This part closes the filler of a pesticide tank on a drone, and a user in thick gloves opens it at every refill. We need 150 a year.

Take the neck's flat top face as datum. The neck has an M56 x 4 internal thread, 17 mm deep from there. A ring of soft sponge, 57 to 66 mm across and 2 mm thick, lies on the face and seals when squeezed to about 1.4 mm. A sleeve surrounds the neck: above the face there is a space 80 mm across and 18 mm deep, and nothing may stand out of it.

The pump draws 6 L/min from the tank, so air has to get in while no liquid gets out. We buy a push-in rubber valve for that; it fits a 5 mm hole from the tank's side.

The cap must resist pesticide, seal by hand force and give a glove some hold inside a sunken space.

HDPE stands the chemicals. At 150 a year I turn it from bar and mill the top; a mould would not pay.

The head is 70 mm across, so it covers the sponge ring and leaves 5 mm to the sleeve. It is 16 mm high; on the squeezed ring its top lies at 17.4 mm, just inside the sleeve.

A knurled edge would be out of reach down there. Instead the top is milled to a 4 mm rim with a bar across it, 14 mm wide and 12 mm high. Fingers have 33 mm of room on either side.

Below the head, a 6 mm relief lets the threading tool run out. Then come 12 mm of M56 x 4, three turns, with a chamfer to find the neck. A 5 mm hole down the middle takes the valve.

The chamfer is 3 mm, down to 50 mm across. The neck's thread is nominally 51.7 mm across its crests, so with a 2 mm chamfer, which ends at 52 mm, the cap would rest on the neck instead of dropping in. 9 mm of full thread remain.

The part in CadQuery (millimetres):

```python
"""Filler cap. A gloved hand turns it by the bar across its top; the hole takes the valve that lets air in.
z = 0 is the underside of the head, 1.4 mm above the neck's top face when the cap is shut."""

import cadquery as cq

FILLER_THREAD = (56, 4)
CAP_D = 70
CAP_RIM = 4
CAP_H = 16
CAP_BAR_W = 14
CAP_THREAD_L = 12
CAP_CHAMFER = 3  # ends at 50 mm across, inside the crests of the neck's thread at 51.7
CAP_VENT_D = 5

CAP_RELIEF = (FILLER_THREAD[0] / 2 - 3, 6)

r, (relief_r, relief) = FILLER_THREAD[0] / 2, CAP_RELIEF
cap = (
    cq.Workplane("XZ")
    .polyline([
        (0, -relief - CAP_THREAD_L),
        (r - CAP_CHAMFER, -relief - CAP_THREAD_L),
        (r, CAP_CHAMFER - relief - CAP_THREAD_L),
        (r, -relief),
        (relief_r, -relief),
        (relief_r, 0),
        (CAP_D / 2, 0),
        (CAP_D / 2, CAP_H - 1),
        (CAP_D / 2 - 1, CAP_H),
        (0, CAP_H),
    ])
    .close()
    .revolve(360, (0, 0, 0), (0, 1, 0))
)

bar_sides = (
    cq.Workplane("XY", origin=(0, 0, CAP_RIM))
    .rarray(1, CAP_BAR_W + CAP_D, 1, 2)
    .rect(CAP_D, CAP_D)
    .extrude(CAP_H - CAP_RIM)
)
cap = cap.cut(bar_sides)

vent = (
    cq.Workplane("XY", origin=(0, 0, -relief - CAP_THREAD_L))
    .circle(CAP_VENT_D / 2)
    .extrude(CAP_H + relief + CAP_THREAD_L)
)
cap = cap.cut(vent)

result = cap
```
